The track's bed comes in sections that are joined on site. Each section has two parallel beams, tied together by cross members. We need the piece that closes each end of each beam and makes the joint. Measure x outward from the beam's middle and z from the floor.

The beam is an 80 × 120 × 8 tube from z = 115.5 to 235.5. Under it lies a sole bar 180 wide and 20 thick. A 180 wide seat bar passes over the top of your piece. Everything is welded together, and welding pulls the end out of square.

The joint must return to the same position each time it is made, since rails cross it. In a buffer stop, one joint can see 40 kN pulling it apart, along a line at z = 277. At the bed's outer ends the same piece carries a cover plate on two M10 screws, at x = -22, z = 136 and 210. There is no access inside the tube. We need 1,440 a year.

The piece is a plain rectangle, 180 wide and 147.5 high, so it is sawn from S235 flat bar, which also welds well. It is 18 thick once milled. The bar is 25 thick, since the welded section strays by up to 3 and 20 could leave too little to mill. Its outer face is milled and its holes are made only after the section is welded, so the joint is square whatever the weld has done.

Four 13.5 holes for M12 bolts stand at x = ±73, z = 140 and 205. That is 33 mm outside the tube's walls, where a nut and a spanner fit. Pulled at z = 277, the joint opens about its lower edge, and each upper bolt takes about 27 kN.

Bolts in clearance holes can't repeat a position, so a reamed 16 hole at x = 20, z = 175.5 takes a dowel. One dowel alone would let the joint turn about it, so the same hole in the section's other beam takes a diamond pin. The two M10 holes for the cover plate open into the closed tube, where no nut could be held, so they are threaded through the plate.

The part in CadQuery (millimetres):

```python
"""Splice plate."""

import cadquery as cq

ARM_SEAT = 450  # top of the carriage above the floor
CLEARANCE = {4: 4.5, 5: 5.5, 6: 6.6, 8: 9, 10: 11, 12: 13.5, 16: 17.5, 20: 22, 24: 26}

BEAM_HALF = 90
GRIND = 0.5  # taken off each ground face
TOP_PLATE_T, SPACER, BLOCK_PLATE_T, GUIDE_HEIGHT = 34, (60, 50), 29, 60
BLOCK_PLATE_TOP = ARM_SEAT - TOP_PLATE_T - SPACER[1]
BLOCK_TOP = BLOCK_PLATE_TOP - BLOCK_PLATE_T
RAIL_SEAT = BLOCK_TOP - GUIDE_HEIGHT
SEAT_BAR = 35
SPLICE_T = 18
SEAT_PAD_T = 12
SEAT_STOCK = 5  # milled off the seats: the welded section strays by up to 3
SEAT_TOP = RAIL_SEAT + GRIND + SEAT_STOCK
BEAM_TUBE = (80, 120, 8)
SEAT_BAR_TOP = SEAT_TOP - SEAT_PAD_T
TUBE_TOP = SEAT_BAR_TOP - SEAT_BAR
SOLE_TOP = TUBE_TOP - BEAM_TUBE[1]
TUBE_Z = (SOLE_TOP + TUBE_TOP) / 2
SPLICE_LOW = 88
SPLICE_BOLTS = [(-73, 140), (-73, 205), (73, 140), (73, 205)]
SPLICE_FACE_SPOTS = [(-22, 210), (-22, 136)]
SPLICE_TAPS = 10
SPLICE_PIN = (16, 32)  # a dowel in one beam and a diamond pin in the other line the sections up

plate = (
    cq.Workplane("XZ")
    .moveTo(0, (SPLICE_LOW + TUBE_TOP) / 2)
    .rect(2 * BEAM_HALF, TUBE_TOP - SPLICE_LOW)
    .extrude(-SPLICE_T)
    .pushPoints(SPLICE_BOLTS)
    .hole(CLEARANCE[12])
    .pushPoints(SPLICE_FACE_SPOTS)
    .hole(SPLICE_TAPS)
    .pushPoints([(20, TUBE_Z)])
    .hole(SPLICE_PIN[0])
)

result = plate
```
